Two upright ribs cross the inside of a robot cart's box and hold up the middle of its lid, on which a 10 N potted plant stands for weeks; ten are made a year. Each spans 249 mm between the side walls, in the 52 mm between floor and lid, over floor slots 30.3 x 3.3 mm and 3 mm deep at 0 and ±80 mm from the middle. Wooden strips 18 mm wide and 15 mm high lie along both side walls. Battery and sensor leads cross within 50 mm of the middle, 13 to 32 mm above the floor. The lid's own leads cross 80 to 95 mm out on one side, from 27 mm height upwards, and lift away with it. The lid must still close on the walls when empty.

If the rib stood proud, the lid would rock on it. I make it 51.7 mm high, 0.3 mm short, so the lid seats on the walls and comes down on the rib when loaded.

It is laser-cut from 3 mm MDF, with three 30 mm tenons that fix its place in the floor. The lower corners are cut 18.8 x 15.8 mm to pass the strips with 0.8 mm to spare.

A 120 x 24 mm window, 10 mm above the floor, lets the inner leads through. The 17.7 mm beam above it could take the whole load alone: 10 N x 120 / 4 over 3 x 17.7² / 6 is 1.9 MPa, which is low for MDF.

The lid's leads need an opening without a top, or they would be trapped when the lid rises. That is a notch 28 mm wide and 29 mm deep. It is repeated on the other side, so the rib fits either way round.

The model, in CadQuery:

```python
"""Rib, drawn lying flat: x runs across the box from its middle, y is the height above the floor, z the thickness."""

import cadquery as cq

BOX_W = 255
BOARD_T = 3
SKIRT_Z, DECK_Z = 68, 126  # lower edge of the walls, top of the deck
WALL_TOP = DECK_Z - BOARD_T
INSIDE_Y = BOX_W / 2 - BOARD_T
FLOOR_Z = SKIRT_Z
FLOOR_TOP = FLOOR_Z + BOARD_T
RIB_RELIEF = 0.3
RIB_H = WALL_TOP - FLOOR_TOP - RIB_RELIEF
TENON_W = 30
TENON_PITCH = 80
WINDOW_W, WINDOW_H, WINDOW_SILL, WINDOW_R = 120, 24, 10, 5
NOTCH_Y, NOTCH_W, NOTCH_H = 89, 28, 29  # the lid's leads drop into these
CLEAT_W = 18
CLEAT_H = 15
CLEAT_PLAY = 0.8
SIDES = (-1, 1)  # left, right

notches = (
    cq.Workplane("XY")
    .pushPoints([(s * NOTCH_Y, RIB_H) for s in SIDES])
    .rect(NOTCH_W, 2 * NOTCH_H)
    .extrude(BOARD_T)
    .edges("|Z")
    .fillet(WINDOW_R)
)

window = (
    cq.Workplane("XY")
    .center(0, WINDOW_SILL + WINDOW_H / 2)
    .rect(WINDOW_W, WINDOW_H)
    .extrude(BOARD_T)
    .edges("|Z")
    .fillet(WINDOW_R)
)

rib = (
    cq.Workplane("XY")
    .rect(2 * INSIDE_Y, RIB_H, centered=(True, False))
    .extrude(BOARD_T)
    .rarray(TENON_PITCH, 1, 3, 1)
    .rect(TENON_W, 2 * BOARD_T)
    .extrude(BOARD_T)
    .pushPoints([(s * INSIDE_Y, 0) for s in SIDES])  # over the cleats
    .rect(2 * (CLEAT_W + CLEAT_PLAY), 2 * (CLEAT_H + CLEAT_PLAY))
    .cutBlind(BOARD_T)
    .cut(notches)
    .cut(window)
)

result = rib
```
